- Foot of a drone: cushions the landing and grips the ground at each end of its two skids.
- Datum: the skid's axis.
- Skid: carbon tube, 13.9 mm outside, 475 mm long, with open ends. The sleeve must stay on by itself.
- A metal fitting at the skid's middle, 60 mm long, reaches 9 mm below the axis and must stay off flat ground when the drone stands.
- Load: about 21 N standing with payload, about 300 N in a hard landing.
- Wet grass, gravel, dust; -20 to 45 °C.
- It is replaced by hand when worn.
- Needed yearly: 600.

The sleeve should be soft, light and easy to replace, so it is one piece of closed-cell foam, which takes up no water. It holds without adhesive: its bore is 13 mm and stretches onto the 13.9 mm skid.

An outside diameter of 35 mm puts the skid's axis 17.5 mm above the ground. The metal fitting then starts 8.5 mm clear, and there is about 10.5 mm of foam under the tube to give way. A length of 105 mm spreads the load on soft ground. A landing hard enough to use up the 8.5 mm will still touch the fitting.

Six grooves, 1.5 mm deep and 15 mm apart, ring the outside. The end edges are rounded by 1.5 mm.

With 600 a year of one shape, a simple mould is worth its cost. It parts along the axis, so the grooves release, and core pins form the bore.

CAD program (build123d, mm):

```python
"""Skid sleeve."""

from build123d import *

SKID_D = 14
SLEEVE_D, SLEEVE_L, SLEEVE_GROOVES = 35, 105, 6
SLEEVE_BORE = SKID_D - 1  # stretched onto the skid

pitch = SLEEVE_L / (SLEEVE_GROOVES + 1)
with BuildPart() as sleeve:
    Cylinder(SLEEVE_D / 2, SLEEVE_L)
    fillet(sleeve.edges().filter_by(GeomType.CIRCLE), 1.5)
    with Locations(*[(0, 0, (k + 1) * pitch - SLEEVE_L / 2) for k in range(SLEEVE_GROOVES)]):
        Torus(SLEEVE_D / 2 + 0.5, 2, mode=Mode.SUBTRACT)
    Cylinder(SLEEVE_BORE / 2, SLEEVE_L, mode=Mode.SUBTRACT)

result = sleeve.part
```
